A ground robot has a watertight hull, 600 mm long and 212 mm high. This part closes its bottom and both ends. Datum: middle of the underside, x right, y ahead, z up.

- Aluminium side walls are welded on at x = ±143.2, and a frame on top. Two inner walls, at x = ±80 to ±85, run from end to end, with a deck between them whose top is at z = 118.
- A battery drawer, 140 mm wide and reaching from z = 21 to 105, passes through the rear end.
- Its hatch seals against that end and is held by M5 screws at x = ±96, z = 30 and 98.
- Two drawer rails stand on the floor, on M5 screws from below, each with an O-ring under its head, at x = ±70, y = −240, 0 and 240.
- Cable grommets for 32 mm holes in a 3 mm wall: rear x = ±50, front x = 50, all at z = 184. An M12 vent: front x = −50, same height.
- Lifting lugs are welded to each end at x = ±78, z = 126 to 210. They carry 450 N upward, up to 90 mm out.
- Rain, mud, stones. 150 a year.

Floor and ends could be three plates, but then two more weld seams would lie in the bottom corners, where water stands and stones strike. One strip of 5052, laser cut and bent up twice, saves both. It is 286.5 mm wide, to fit between the side walls.

The grommets ask for a 3 mm wall, so the sheet is 3.04 mm, bent to a 4 mm inside radius. The lugs pull on the ends with up to 450 × 0.09 = 40 N m. Their welds start just above the deck and stop just below the frame, so the load enters the thin wall close to what stiffens it.

The drawer's opening is 146 × 91 mm: 3 mm free at each side, 4 mm below and 3 mm above. Its lower edge stays 10 mm clear of the bend. The hatch's four holes are 6.4 mm, for closed clinch nuts, which give a full thread in thin sheet and, with sealant round them, no way in for water. The rail screws pass through 5.5 mm holes.

The part in CadQuery (millimetres):

```python
"""Belly. Here z counts from the ground, 100 mm below the hull's underside."""

import cadquery as cq

PLATE = 3.04
WALL = 4.76
BEND_R = {PLATE: 4}
CLEAR = {3: 3.4, 4: 4.5, 5: 5.5, 6: 6.6, 8: 9, 10: 11}
PRESS_NUT = {4: (5.4, 7.9, 2), 5: (6.4, 8.7, 2), 6: (8.7, 11, 4), 8: (10.5, 12.7, 5.5)}  # shank, body, height
HULL_X, HULL_Y, FLOOR_Z, HULL_TOP = 148, 300, 100, 312
SIDE_X = HULL_X - WALL
ENTRY_D = 32
ENTRY_X = 50
ENTRY_Z = 284
VENT_D = 12
HATCH_OPENING = (73, 117, 208)
HATCH_HOLES = [(x, z) for x in (-96, 96) for z in (130, 198)]
RAIL_X = 64
RAIL_W = 12
RAIL_Y = 0
RAIL_HOLES = (-240, 0, 240)
PANEL_PLAY = 0.3


def block(half_y, low, radius):
    """A block as wide as the belly, from low to the hull's top, with its two lower bends rounded."""
    return (
        cq.Workplane("XY", origin=(0, 0, low))
        .box(2 * SIDE_X, 2 * half_y, HULL_TOP - low, centered=(True, True, False))
        .edges("|X and <Z")
        .fillet(radius)
    )


def holes(d, centres, plane, depth=30):
    """Plain holes, cut to both sides of the plane."""
    return cq.Workplane(plane).pushPoints(centres).circle(d / 2).extrude(depth, both=True)


def across(y):
    """The upright plane at y, with the robot's x and z as its axes."""
    return cq.Plane.named("XZ", origin=(0, y, 0))


RAIL_SCREWS = [(side * (RAIL_X + RAIL_W / 2), RAIL_Y + y) for side in (-1, 1) for y in RAIL_HOLES]

belly = block(HULL_Y, FLOOR_Z, BEND_R[PLATE] + PLATE).cut(
    block(HULL_Y - PLATE, FLOOR_Z + PLATE, BEND_R[PLATE])
)

half, low, high = HATCH_OPENING
hatch = (
    cq.Workplane("XY", origin=(0, -HULL_Y, (low + high) / 2))
    .box(2 * half, 4 * PLATE, high - low)
    .edges("|Y")
    .fillet(2)
)

result = (
    belly.cut(hatch)
    .cut(holes(PRESS_NUT[5][0], HATCH_HOLES, across(-HULL_Y)))
    .cut(holes(ENTRY_D, [(-ENTRY_X, ENTRY_Z), (ENTRY_X, ENTRY_Z)], across(-HULL_Y)))
    .cut(holes(ENTRY_D, [(ENTRY_X, ENTRY_Z)], across(HULL_Y)))
    .cut(holes(VENT_D + PANEL_PLAY, [(-ENTRY_X, ENTRY_Z)], across(HULL_Y)))
    .cut(holes(CLEAR[5], RAIL_SCREWS, cq.Plane.named("XY", origin=(0, 0, FLOOR_Z))))
)
```
